In the battery of a robotic mower, this part joins two pairs of 18650 cells in series: it touches the ends of four cells, whose axes form a square of 19.6 mm, two with the positive end toward it and two with the negative. It carries up to 10 A, the rating of the pack's fuse, and about 2 A on average. The neighbouring strips begin 13.6 mm beyond the cell axes and must not be touched. Nor must the can rims round the two positive ends, which are negative: they lie 1.2 mm below the strip, under insulating rings 0.3 mm thick. A sense wire of 0.8 mm runs from the strip's middle, down between the four cells, to the protection board. The pack is closed and dry, but lives outdoors through the seasons. Each battery holds four, so 80,000 are needed a year.

The part has to conduct 10 A and join well to steel cell ends. Mild steel DC01, 0.2 mm thick, is enough. Across the centre hole the section is (31.6 - 4) x 0.2 = 5.5 mm², so 10 A makes 1.8 A/mm². Copper would conduct better, but it draws the heat away from a spot weld, and nickel sheet costs more.

The strip is a square of 31.6 mm with 2 mm corners. It reaches 6 mm past each cell axis, which gives the welds room and leaves 7.6 mm to the next strip. Over the positive ends it lies 0.9 mm above the insulating rings, which must be in place before it is welded on. A 4 mm hole stands in its middle, and the sense wire is soldered at its edge. The square shape fits either way round, so nobody has to orient it.

At 80,000 a year a compound die pierces and blanks it in one stroke. Nickel plating follows, so that the cut edges are covered against rust too.

CAD program (FreeCAD, mm):

```python
"""Series strip."""

import FreeCAD as App
import Part
from FreeCAD import Vector

CELL_PITCH = 19.6
STRIP_T = 0.2

STRIP_HOLE = 4

columns = 2

length = CELL_PITCH * (columns - 1) + 12
width = CELL_PITCH + 12

plate = Part.makeBox(length, width, STRIP_T, Vector(-length / 2, -width / 2, 0))
corners = [e for e in plate.Edges if abs(e.Length - STRIP_T) < 1e-6]
plate = plate.makeFillet(2, corners)
plate = plate.cut(Part.makeCylinder(STRIP_HOLE / 2, STRIP_T + 2, Vector(0, 0, -1)))

result = plate
Part.show(result)
```
